At the elbow of a rescue robot's arm, a geared drive must be fixed to the end of the upper arm's tube. The datum is the joint axis and the face of the drive's main bearing.

- Drive housing: 78 mm diameter, behind the datum face. It has six M3 threads on a 71.5 mm circle, from 30°, and two 3 mm pin holes at 0° and 180°.
- Main bearing: outer ring 65 mm, standing 0.1 mm proud of the housing. The part must press on it.
- Output hub: 56 mm diameter, turning through the part. The next link sweeps past 11 mm in front of the datum.
- Tube: 40 × 40 × 2 mm aluminium, starting 41 mm from the axis, with one wall on the datum plane. Its first 100 mm is free for the joint.
- Loads: 120 N m peak about the axis, and 32 N m sideways.
- Two a year.

Only 11 mm separates the bearing from the passing link, so a plain plate must be thin and would flex under the sideways load. I make the base 8 mm thick, which leaves 3 mm, and find the stiffness behind it, where housing and tube already take up height.

A collar 3.7 mm thick wraps part of the housing and runs on into a 4.3 mm rib at each side of the tube. Both rise 22 mm. Ignoring holes, the lug's second moment grows from 2,090 to about 38,400 mm⁴, 18 times that of the flat base.

The part is milled from 6061 plate, with bore, collar and ribs in one set-up. The 57 mm bore clears the hub and overlaps the bearing's outer ring, so the housing screws clamp it.

Six M5 screws hold the tube. Its 2 mm wall is too thin for their threads, which are in a 6 mm aluminium plate glued inside it. The screws must have button heads, 2.75 mm high, to stay within the 3 mm in front of the base; a 5 mm cap head would stand 2 mm into the next link's path. Two 6 mm spring pins, 45 mm apart, take the torque: 120 / 0.045 = 2.7 kN each.

CAD program (CadQuery, mm):

```python
"""Elbow bracket. The joint axis is z, and x runs along the tube. The bearing's face lies at z = 8, with the drive above it; the next link passes below z = -3."""

import cadquery as cq

TUBE = 40
BRACKET_T = 8
COLLAR_R, COLLAR_FROM, LUG_W, LUG_RIB_H, LUG_RIB_END = 43, -20, 49, 22, 90  # an elbow bracket's collar runs on into a rib at each side of its tube
SMALL_OD, SMALL_RING_PCD, SMALL_M = 78, 71.5, 3
BRACKET_BORE = 57
CLEARANCE = {3: 3.4, 5: 5.5}
LUG_XS, LUG_YS, LINK_PIN = (49, 71.5, 94), (-11, 11), 6  # an elbow bracket's screws, from its axis; a spring pin stands in each outer row


def elbow_bracket_outline(height):
    lug = cq.Workplane("XY").box(LUG_XS[-1] + 6, LUG_W, height, centered=(False, True, False))
    return (
        cq.Workplane("XY")
        .circle(COLLAR_R)
        .extrude(height)
        .union(lug)
        .edges("|Z").edges(">X").fillet(4)
        .edges("|Z").edges("<X").fillet(12)
    )


def elbow_bracket_pockets():
    """Round the gear housing, for the tube, behind the collar and past the ribs."""
    pockets = cq.Workplane("XY", origin=(0, 0, BRACKET_T)).circle(SMALL_OD / 2 + 0.3).extrude(LUG_RIB_H)
    for start, end, wide in (
        (COLLAR_R / 2, LUG_XS[-1] + 18, TUBE + 0.4),
        (-COLLAR_R - 6, COLLAR_FROM, 2 * COLLAR_R + 16),
        (LUG_RIB_END, LUG_RIB_END + 22, LUG_W + 22),
    ):
        pocket = cq.Workplane("XY", origin=(start, 0, BRACKET_T)).box(
            end - start, wide, LUG_RIB_H, centered=(False, True, False)
        )
        pockets = pockets.union(pocket)
    return pockets


bracket = elbow_bracket_outline(BRACKET_T + LUG_RIB_H).cut(elbow_bracket_pockets())

result = (
    bracket
    .pushPoints([(0, 0)]).circle(BRACKET_BORE / 2).cutBlind(BRACKET_T)
    .polarArray(SMALL_RING_PCD / 2, 30, 360, 6).circle(CLEARANCE[SMALL_M] / 2).cutBlind(BRACKET_T)
    .polarArray(SMALL_RING_PCD / 2, 0, 360, 2).circle(SMALL_M / 2).cutBlind(BRACKET_T)
    .pushPoints([(x, y) for x in LUG_XS for y in LUG_YS]).circle(CLEARANCE[5] / 2).cutBlind(BRACKET_T)
    .pushPoints([(x, 0) for x in LUG_XS[::2]]).circle(LINK_PIN / 2).cutBlind(BRACKET_T)
)
```
